- Job: carries a lute's neck through its body and anchors the strings below. It is pushed home and pulled out by hand.
- Heights are from its lower tip, z 0.
- Neck heel: a glued mortise 20.1 × 26.1 mm, corners 4 mm, from z 236 to 265.
- Top wall: a flat-sided mouth tapering 1 in 10, from 19.94 × 25.94 mm at z 235.5 to 19.44 × 25.44 mm at z 230.5, then straight.
- Bottom wall: a round seat, 13.1 mm at z 26 and 12.6 mm at z 21, behind a funnel.
- A brass sleeve, 10 mm bore and 20 mm long, is glued on the tip. The strings pull it crosswise at z 12 with up to 150 N.
- A hand pushes the neck with 30 N at z 935, in any direction.
- 300 a year.

Both seats must wedge at once, so the spike tapers 1 in 10 at each. The upper taper is flat-sided and stops it turning. It runs for 20 mm under the heel, down to a shank of 18 × 24 mm.

The push makes 30 × 0.70 = 21 N m at the upper seat. Sideways, that is about 16 MPa in the shank, well within rosewood's strength.

The stick is routed and its lower end turned. The end is 9.9 mm across for the sleeve, with a shoulder at z 20, then a round taper from 12.5 to 14.9 mm and a 45-degree cone into the shank. At the shoulder the strings give 150 × 8 = 1,200 N mm, or 13 MPa. The top 28 mm is straight and glues into the heel.

CAD program (CadQuery, mm):

```python
"""Spike."""

import cadquery as cq

BODY_Z = 130
HOUSING_Z = 105.5
GLUE = 0.1
EDGE = 0.3
TAKE_UP = 0.5  # the heel stands so far off its housing, so that the spike's tapers still seat when worn
HEEL_Z = BODY_Z + HOUSING_Z + TAKE_UP
SPIKE = (20, 26)
SPIKE_R = 4
SPIKE_IN = 28
SPIKE_TAPER = 1 / 10
TAPER_L = 20
SEAT_D = 12.5
SEAT_Z = 44
TIP_D = 10
CONE_L = 8
SLEEVE_L = 20


def seat_radius(z):
    return (SEAT_D + SPIKE_TAPER * (z - SLEEVE_L)) / 2


def spike_size(z):
    return [size - SPIKE_TAPER * (HEEL_Z - z) for size in SPIKE]


TIP_R = (TIP_D - GLUE) / 2
SPIKE_END = [(TIP_R - EDGE, 0), (TIP_R, EDGE), (TIP_R, SLEEVE_L), *[(seat_radius(z), z) for z in (SLEEVE_L, SEAT_Z)],
             (seat_radius(SEAT_Z) + CONE_L, SEAT_Z + CONE_L)]

low, high = [
    cq.Sketch().rect(*spike_size(z)).vertices().fillet(SPIKE_R)
    for z in (HEEL_Z - TAPER_L, HEEL_Z)
]

shank = cq.Workplane("XY").placeSketch(low).extrude(HEEL_Z - TAPER_L)
taper = (
    cq.Workplane("XY", origin=(0, 0, HEEL_Z - TAPER_L))
    .placeSketch(low, high.moved(cq.Location((0, 0, TAPER_L))))
    .loft()
)
heel = cq.Workplane("XY", origin=(0, 0, HEEL_Z)).placeSketch(high).extrude(SPIKE_IN)

turned = (
    cq.Workplane("XZ")
    .polyline([(0, 0), *SPIKE_END, (SPIKE_END[-1][0], HEEL_Z + SPIKE_IN), (0, HEEL_Z + SPIKE_IN)])
    .close()
    .revolve(360, (0, 0, 0), (0, 1, 0))
)

result = shank.union(taper).union(heel).intersect(turned)
```
